Wanted: the outer half of a toy robot's left arm. The arm swings about 18° each way. Datum: the shoulder axis and the flat seam between the halves, with distances ahead of and below the axis.

- The inner half meets it at the seam. That half has a 1.7 mm hub wall whose inner face is 7.3 mm inboard of the seam. A shoulder lever bolts against that wall on the shoulder axis, with a 2.3 mm screw from inboard.
- A hand is trapped between the halves. Its flange is 22.4 mm in diameter with flats 21.2 apart, 1.3 thick, 42.35 ahead and centred 8.2 below. Its 20.8 mm body points forward.
- A 3 mm lamp with a 3.8 mm flange sits 38 ahead, 8.2 below. Two thin wires reach it from the shoulder.
- An ear above leaves a radius of 15 mm round the shoulder axis.
- A child may pull the hand with 90 N; drops from 850 mm.
- 300,000 a year.

Hand, lamp and wires all have to be laid in, so the arm is a hollow shell, open at the seam and drawn sideways from the mould. ABS with 1.7 mm walls takes knocks and gives a good visible surface.

A 26 mm hub stays 2 mm clear of the ear. On its axis a boss crosses the seam by 7.3 mm and meets the inner half's wall. The shoulder screw therefore clamps lever, inner wall and this half together, and no screw shows outside.

The second fixing is a spigotted boss 28 mm ahead and 12.5 below, near the hand, where a pull tries to open the seam. A 1.8 mm dowel at the back of the hub aligns the rear.

At the wrist a 1.4 mm groove takes the hand's flange, and a flat beside it stops the hand from turning. A rib, recessed for the lamp's flange, holds half the lamp; the other half closes on it.

The elbow is sized by a pull across the arm: the two halves make a tube of 12 mm with an 8.6 mm bore and a section modulus of 125 mm³, and 90 N on the hand, 39 mm further ahead, bends it with 3500 N mm. That is 28 MPa, where ABS yields at about 40. A tube of 9 mm with the same 1.7 mm walls has only 61 mm³ and would see 58 MPa. The inner half's designer is asked for the same 12 mm elbow and walls.

The seam is cemented with solvent from hub to wrist, so that the halves bend as one. Dry, they would slide on each other, and a sideways pull would bring 79 MPa. The forearm's screw and the dowel hold the halves while the cement sets. It stops short of the wrist's groove, to keep the solvent off the hand. The arm can't be opened afterwards, so a failed lamp costs a whole arm.

The part in CadQuery (millimetres):

```python
"""Left outer arm."""

import math
import cadquery as cq

RIB_DRAFT = 0.7
PILOT_D = 1.9
BOSS_D = 4.8
SEAM_SPIGOT, DOWEL_D, DOWEL_L, DOWEL_BOSS = 1.2, 1.8, 2, 3.9  # screw bosses and dowels cross each seam and locate its halves
ARM_WALL = 1.7
HUB_R, HUB_HALF, HUB_BEVEL, HUB_FACE_R, HUB_DISH = 13, 9, (6.6, 11.6), 8.6, (14.5, 0.5)
FOREARM_ROWS = [(11.5, 5.2, -18.7, -8), (20, 7.8, -19.6, -3.8), (29, 10.3, -20.2, -0.2), (36, 11.7, -20.3, 2.8), (41, 12.1, -20.3, 3.9)]
DIMPLE_X, DIMPLE_ANGLE = 3.2, 185
ELBOW, ELBOW_D = [(5, -5), (17, -13.2)], 12  # the inner half needs the same elbow, and the seam is cemented from hub to wrist
WRIST_DROP, WRIST_START, WRIST_END, WRIST_R, WRIST_GROOVE = -8.2, 40, 45, 12.6, (11.5, 1)
HAND_R = 10.4
HAND_FLANGE_R, HAND_FLAT = 11.2, 10.6
ARM_SCREW, ARM_DOWEL, HAND_LAMP = (28, -12.5), (10.2, 0), 38  # screw: distance ahead (toward -y) and z; dowel: y and z, behind the axis; lamp: distance ahead


def polar(length, degrees):
    return length * math.cos(math.radians(degrees)), length * math.sin(math.radians(degrees))


X = cq.Vector(1, 0, 0)
AHEAD = cq.Vector(0, -1, 0)


def peg(start, way, length, d, draft=RIB_DRAFT):
    """A round pin, boss or hole from start along way, narrowing by draft (widening, if that is negative)."""
    return cq.Solid.makeCone(d / 2, d / 2 - length * math.tan(math.radians(draft)), length, cq.Vector(*start), way)


def pilot(start, way, length):
    """The cored hole of a thread-forming screw."""
    return peg(start, way, length, PILOT_D)


def block(x0, x1, y0, y1, z0, z1):
    return cq.Workplane("XY", origin=(x0, y0, z0)).box(x1 - x0, y1 - y0, z1 - z0, centered=False)


def turned(profile, start, way, arc=360):
    """The profile (radius, height), turned about way, which is square to X. An arc of 180 is the half toward +x."""
    plane = cq.Plane(origin=start, xDir=X.cross(way), normal=(-1, 0, 0))
    return cq.Workplane(plane).polyline(profile).close().revolve(arc, (0, 0, 0), (0, 1, 0))


def spigot(y, z, d=BOSS_D - 0.2, length=SEAM_SPIGOT):
    """The end of a screw boss, or a dowel, that crosses a seam."""
    return cq.Workplane("YZ", origin=(0, y, z)).circle(d / 2).extrude(-length).faces("<X").edges().chamfer(0.3)


def arch(y, high, z0, z1, slope, foot):
    """Half an elliptic section across Y, from z0 over its crest to z1. Both sides lean in by slope, the draft."""
    mid, half = (z0 + z1) / 2, (z1 - z0) / 2
    fine = []
    for k in range(401):
        t = k * math.pi / 400
        rise = math.sin(t) if 0 < k < 400 else 0
        fine.append(cq.Vector(high * rise, y, mid - (half - min(slope * high, half / 2) * rise) * math.cos(t)))
    run = [0]
    for a, b in zip(fine, fine[1:]):
        run.append(run[-1] + (b - a).Length)
    points, i = [fine[0]], 0
    for k in range(1, 16):
        s = run[-1] * k / 16
        while run[i + 1] <= s:
            i += 1
        points.append(fine[i] + (fine[i + 1] - fine[i]) * ((s - run[i]) / (run[i + 1] - run[i])))
    points.append(fine[-1])
    ways = [cq.Vector(way, 0, slope).normalized() * (run[-1] / 16) for way in (1, -1)]
    curve = cq.Edge.makeSpline([p - X * foot for p in points], tangents=ways, parameters=list(range(17)), scale=False)
    return cq.Wire.assembleEdges([curve, cq.Edge.makeLine(curve.endPoint(), curve.startPoint())])


def evenly(rows, count):
    """Rows at even steps, on curves that pass through the given ones and never overshoot them."""
    steps = [math.hypot(b[0] - a[0], max(abs(v - u) for u, v in zip(a[1:4], b[1:4]))) for a, b in zip(rows, rows[1:])]
    rates = [[(v - u) / h for u, v in zip(a, b)] for a, b, h in zip(rows, rows[1:], steps)]
    slopes = [rates[0], *([2 * p * q / (p + q) if p * q > 0 else 0 for p, q in zip(a, b)] for a, b in zip(rates, rates[1:])), rates[-1]]
    out = []
    for i in range(count):
        s, k = i * sum(steps) / (count - 1), 0
        while k < len(steps) - 1 and s > steps[k]:
            s, k = s - steps[k], k + 1
        t, h = s / steps[k], steps[k]
        out.append([(1 + 2 * t) * (1 - t) ** 2 * a + t * (1 - t) ** 2 * h * p + t * t * (3 - 2 * t) * b + t * t * (t - 1) * h * q for a, b, p, q in zip(rows[k], rows[k + 1], slopes[k], slopes[k + 1])])
    return out


def forearm_skin(less=0, draft=1.5):
    """The half toward +x.
    less: the same body so much smaller all round, reaching a little below the seam and beyond the wrist end."""
    rows = [(-s, half, low, top) for s, half, low, top in FOREARM_ROWS[::-1]]

    def grade(k, i):
        a, b = rows[max(k - 1, 0)], rows[min(k + 1, len(rows) - 1)]
        return less * math.hypot(1, (b[i] - a[i]) / (b[0] - a[0]))

    foot = 0.5 if less else 0
    laid = [[r[0], r[1] - grade(k, 1) + foot, r[2] + grade(k, 2), r[3] - grade(k, 3)] for k, r in enumerate(rows)]
    if less:
        laid[0][0] -= 0.5
        laid[-1][0] -= less
    sections = [arch(*r, math.tan(math.radians(draft)), foot) for r in evenly(laid, 8)]
    return cq.Workplane(obj=cq.Solid.makeLoft(sections))


WRIST = (0, -WRIST_START, WRIST_DROP)
HAND_SEAT = WRIST_END - WRIST_START - 2.7  # back of the hand's flange


def arm_body(less):
    """The half toward +x of hub, elbow, forearm and wrist ring."""
    long = WRIST_END - WRIST_START
    hub = (
        cq.Workplane("XY")
        .moveTo(0, HUB_R - less)
        .spline([(HUB_BEVEL[0] - less / 2, HUB_BEVEL[1] - less)], tangents=[(1, -0.03), (1, -0.42)], includeCurrent=True)
        .lineTo(HUB_HALF - less, HUB_FACE_R - less / 2)
        .lineTo(HUB_HALF - less, 0)
        .lineTo(0, 0)
        .close()
        .revolve(360, (0, 0, 0), (1, 0, 0))
    )
    a, b = (cq.Vector(0, -s, z) for s, z in ELBOW)
    reach = (b - a).Length
    elbow = turned([(0, 0), (ELBOW_D / 2 - less, 0), (ELBOW_D / 2 - less, reach), (0, reach)], a, (b - a).normalized(), 180)
    if less:
        cuff = [(0, -1), (WRIST_R - 2.4, -1), (WRIST_R - 2.4, HAND_SEAT), (HAND_FLANGE_R + 0.1, HAND_SEAT), (HAND_FLANGE_R + 0.1, HAND_SEAT + 1.4), (HAND_R + 0.1, HAND_SEAT + 1.4), (HAND_R + 0.1, long + 1), (0, long + 1)]
    else:
        cuff = [(0, 0), (WRIST_R, 0), (WRIST_R, long - 1.3), (WRIST_R - 1.1, long), (0, long)]
    end = -WRIST_START - 0.5 + less / 2
    forearm = forearm_skin(less).cut(block(-20, 20, end - 10, end, WRIST_DROP - 20, WRIST_DROP + 20))
    return hub.add(elbow).add(forearm).add(turned(cuff, WRIST, AHEAD, 180)).combine()


def arm_half(inner):
    """What the inner and outer halves share: a shell with the cradle of the hand's lamp."""
    spread = 2 * 14 * math.tan(math.radians(RIB_DRAFT))
    cradle = (
        cq.Workplane(cq.Plane(origin=(14, -HAND_LAMP + 0.45, WRIST_DROP), xDir=(0, 1, 0), normal=(-1, 0, 0)))
        .rect(3.3 + spread, 6 + spread)
        .extrude(14, taper=RIB_DRAFT)
    )
    flat = block(HAND_FLAT + 0.1, HAND_FLAT + 2.1, -WRIST_END, -WRIST_START - HAND_SEAT + 0.2, WRIST_DROP - 6, WRIST_DROP + 6)  # keys the hand
    cavity = (
        arm_body(ARM_WALL)
        .cut(cradle)
        .cut(flat)
        .cut(peg((0, *ARM_DOWEL), X, HUB_HALF, DOWEL_BOSS, -RIB_DRAFT))
        .cut(inner)
    )
    groove = turned([(WRIST_GROOVE[0], 0), (WRIST_R + 1, 0), (WRIST_R + 1, -WRIST_GROOVE[1] - 0.6), (WRIST_GROOVE[0], 0.3 - WRIST_GROOVE[1])], WRIST, AHEAD)
    dimple = cq.Workplane("XY", origin=(DIMPLE_X + 0.4, *polar(HUB_R + 1.4, DIMPLE_ANGLE))).sphere(2)
    lamp = turned([(0, -1.05), (1.95, -1.05), (1.95, 0.05), (1.55, 0.05), (1.55, 2), (0, 2)], (0, -HAND_LAMP, WRIST_DROP), AHEAD)
    return (
        arm_body(0)
        .cut(groove)
        .cut(dimple)
        .cut(cavity)
        .cut(lamp)
        .cut(block(-1, 0.3, -HAND_LAMP, -HAND_LAMP + 3, WRIST_DROP - 1.6, WRIST_DROP + 1.6))
    )


def make_left_outer_arm():
    screw = (-ARM_SCREW[0], ARM_SCREW[1])
    return (
        arm_half(peg((0, *screw), X, 12, BOSS_D - 0.2, -RIB_DRAFT))
        .union(peg((ARM_WALL - HUB_HALF, 0, 0), X, 2 * HUB_HALF - ARM_WALL - 1, BOSS_D - 0.2, -RIB_DRAFT))
        .cut(peg((HUB_HALF, 0, 0), -X, HUB_DISH[1], HUB_DISH[0], 30))
        .union(spigot(*screw))
        .union(spigot(*ARM_DOWEL, DOWEL_D, DOWEL_L))
        .cut(pilot((-SEAM_SPIGOT, *screw), X, 8))
        .cut(pilot((ARM_WALL - HUB_HALF, 0, 0), X, 10))
    )


result = make_left_outer_arm()
```
